Background: a pulley guard slides onto a motor plate from the end of the machine. One screw holds it at the front, and something has to stop its rear from lifting off. That is this piece, which is also a visible edge in the maker's orange.

From the rail's end at motor height, x toward the rail and y up:
- It is cemented to the rear edge of the guard's shell: outline x = -64 to 0, y = -32.5 to 32.5, corners of 2.5 mm, edge 2 mm thick.
- The motor plate, 3 mm thick, has its edges at x = -61.5 and y = -30 and 30. Its rear face lies 0.5 mm in front of this piece.
- A motor 56.4 mm square, centred at x = -31.5, stands on the plate's rear face and must be cleared.
- The guard goes on in the +x direction, by hand, perhaps 1 mm out of line.
- 200 a year, no moulds, dry indoor use.

The piece has to reach behind the plate's edge and still pass the motor, so it is a flat fork, open toward the rail.

Its outline follows the shell. The arms and the bridge are 3.5 mm wide, which puts their inner edges at y = -29 and 29 and at x = -60.5. They overlap the plate by 1 mm on three sides and clear the motor by 0.8 mm. That overlap is all the hook needs, as the screw at the front carries the guard.

The fork is 1.5 mm thick. At the tips the face toward the plate slopes away by 0.9 mm over the last 2.25 mm. With the 0.5 mm gap, the fork can start more than 1 mm out of line and still slip behind the plate.

A fork cut from sheet would lack those slopes, so it is printed in orange ABS, lying flat with the slopes upward. ABS also takes solvent cement to a shell of the same plastic.

The model, in build123d:

```python
"""Drive cover back.

Origin at the rail's end, at motor height, x toward the rail. The face toward the motor plate is at z = 0 and z runs to the rear, so y points down here.
"""

from build123d import *

DRIVE_COVER = (64, 65)
COVER_CORNER, COVER_SHEET = 2.5, 1.5
COVER_WALL = 3.5
COVER_RIM = 2
RAMP_SLOPE = 0.4
SHEET_RAMP = 0.9


def ramp(x, z, rise):
    """The side view of a lead-in that ends at x, where it lies by rise off the face at z."""
    with BuildSketch(Plane.XZ) as side:
        with BuildLine():
            Polyline((x - abs(rise) / RAMP_SLOPE, z), (x, z), (x, z + rise), close=True)
        make_face()
    return side.sketch


size = DRIVE_COVER

length, height = size
tip_ramp = ramp(0, 0, SHEET_RAMP)
with BuildPart() as back:
    with BuildSketch():
        RectangleRounded(length, height, COVER_CORNER, align=(Align.MAX, Align.CENTER))
        RectangleRounded(2 * (length - COVER_WALL), height - 2 * COVER_WALL, COVER_CORNER, mode=Mode.SUBTRACT)
    extrude(amount=COVER_SHEET)
    extrude(tip_ramp, amount=height / 2 - COVER_RIM, both=True, mode=Mode.SUBTRACT)

result = back.part
```
